Round a heavy mobile platform runs a removable sheet cover in two halves, 2.28 mm thick, and this part backs it from inside. It stands on the rim of a steel plate, which ends 0.1 mm inside the cover and to which it may be fixed for good, and the deck's underside lies 150.65 mm above that plate. Two of them stand where the halves meet with a 1 mm gap. There each half has two 4.5 mm holes, 16 mm from the middle of the gap and 28.65 and 123.65 mm above the plate. The other four only keep the cover from denting. Someone may lean on the cover's top edge with 250 N. The screws are undone for service from outside, with no hand behind. 360 a year.

With no hand behind the cover, the threads must be in the part itself. A flat steel plate, laser-cut, bevelled at the foot, tapped and welded upright to the plate below, does that.

It is 6.35 mm thick. That gives room for nine turns of M4, of which a 6 mm screw uses 3.7 mm once through the cover. Leaning with 250 N at the top bends the foot with 250 x 151 = 37.7 N m; on a section 60 mm wide that is 94 MPa, even with no help from the deck.

With a square foot the weld would not reach that. The cover lies against the post's outer face, so no bead may stand out there, and a fillet on the inner side alone, 3 mm in the throat, would see 37.7 N m on 60 x 3²/6 = 90 mm³, or 419 MPa, and tear. So the outer edge of the foot has a 3 mm bevel, which is welded full and ground flush, besides the fillet inside. The two welds then lie some 6 mm apart and carry 6.3 kN each on 180 mm², or 35 MPa.

The 60 mm width puts both halves' screws, at ±16 mm, on one piece, with 12 mm of metal outside them. One post thus lines up both edges of the joint.

All six are the same piece. The four that only back the cover leave their threads empty, which is simpler than keeping a second part.

CAD program (FreeCAD, mm):

```python
"""Belt post."""

import FreeCAD as App
import Part
from FreeCAD import Vector


class HEAVY:
    """The platform: thickness of its plate and of the post, and the heights of the plate's and the deck's undersides."""
    plate, slot, cover = 6.35, 400, 557


class BELT:
    """The cover's posts: width, bevel of the foot, and the screws with their places."""
    post, bevel, screw, screws = 60, 3, 4, (16, (435, 530))


def corners(x, ys):
    return [(side * x, y) for y in ys for side in (-1, 1)]


def mid_top(v):
    return v.slot + v.plate


def make_belt_post():
    """Stands on the plate behind the cover; the two where the cover's halves meet take its screws.
    y is the height above the floor, with the plate's top at 406.35; z = 0 is the face toward the cover."""
    v = HEAVY
    foot = mid_top(v)
    post = Part.makeBox(BELT.post, v.cover - foot, v.plate, Vector(-BELT.post / 2, foot, -v.plate))
    edges = [e for e in post.Edges if e.CenterOfMass.distanceToPoint(Vector(0, foot, 0)) < 0.01]
    post = post.makeChamfer(BELT.bevel, edges)  # the outer weld, ground flush under the cover
    holes = [Part.makeCylinder(BELT.screw / 2, v.plate + 2, Vector(x, y, -v.plate - 1))
             for x, y in corners(*BELT.screws)]
    return post.cut(holes)


result = make_belt_post()
Part.show(result)
```
